A vibrating trough pushes back on the bed that drives it. More mass on the bed means the bed moves less. Design a weight of at least 0.6 kg for the bed's rear end.

Datum: the rear end of the bed's flat top, x forward, heights above it.

- The bed is 60 mm wide. Two M5 screws come up through it at x = 8, 18 mm each side of the middle, and stand 7 mm out.
- In front, a leaf spring rises from x = 47 and leans 15 degrees back toward the weight. Its lower clamp and screw heads take another 6.2 mm toward the weight, and the leaf swings 0.5 mm.
- The upper clamp hangs down to a height of 46 mm.

Bed and weight shake by about 0.2 mm each way at 90 Hz. Indoors, dry, 100 a year.

Mass in a small space calls for steel, and the shape needs no precision. I saw it from S235 bar, drill and tap two holes, and zinc-plate it.

The block is as wide as the bed, 60 mm, and 45 mm high, which stays under the upper clamp. Its front face leans 15 degrees like the leaf spring, so the gap is the same all the way up: 9 mm to the leaf's seat, and 2.8 mm to the lower screw heads. An upright face would have to stop where the leaf comes closest and would lose weight at the foot.

Length is 38 mm at the bottom and 26 mm at the top. That gives 32 x 45 x 60 mm of steel, or 0.68 kg.

At 90 Hz and 0.2 mm it pulls with 0.68 x 64 = 43.5 N, little for two M5 screws. Their threads are 9 mm deep.

The model, in FreeCAD:

```python
"""Counterweight. z = 0 is the bed's top, and the bed's rear end lies at x = -5. Only leaf_x counts its heights from 50 mm lower."""

import math
import FreeCAD as App
import Part
from FreeCAD import Vector

PITCH = {2: 0.4, 3: 0.5, 4: 0.7, 5: 0.8, 6: 1.0, 16: 1.5}
BASE_T = 15
VIBRO_W = 60
LEAN = 15
LEAF_SEATS = (42, 138)
HOPPER_FOOT_T = 12
MOUNT_H = 15
BED_X, BED_Z, BED_T = (-5, 160), BASE_T + HOPPER_FOOT_T + MOUNT_H, 8
BLOCK_Z = BED_Z + BED_T
WEIGHT_H, WEIGHT_GAP = 45, 9
WEIGHT_SCREWS = [(3, -18), (3, 18)]


def leaf_x(seat, z):
    """Where a leaning spring seat of the hopper drive lies at height z."""
    return seat - (z - BLOCK_Z) * math.tan(math.radians(LEAN))


def tapped(x, y, size, depth):
    """Blind thread from below, drilled three pitches deeper."""
    core = size - PITCH[size]
    drilled = depth + 3 * PITCH[size]
    thread = Part.makeCylinder(size / 2, depth, Vector(x, y, 0))
    drill = Part.makeCylinder(core / 2, drilled - depth, Vector(x, y, depth))
    tip = Part.makeCone(core / 2, 0, 0.18 * core, Vector(x, y, drilled))
    return thread.multiFuse([drill, tip]).removeSplitter()


front = LEAF_SEATS[0] - WEIGHT_GAP
profile = [
    (BED_X[0], 0),
    (front, 0),
    (leaf_x(front, BLOCK_Z + WEIGHT_H), WEIGHT_H),
    (BED_X[0], WEIGHT_H),
]
points = [Vector(x, VIBRO_W / 2, z) for x, z in profile]
part = Part.Face(Part.makePolygon(points + points[:1])).extrude(Vector(0, -VIBRO_W, 0))
for x, y in WEIGHT_SCREWS:
    part = part.cut(tapped(x, y, 5, 9))

result = part
Part.show(result)
```
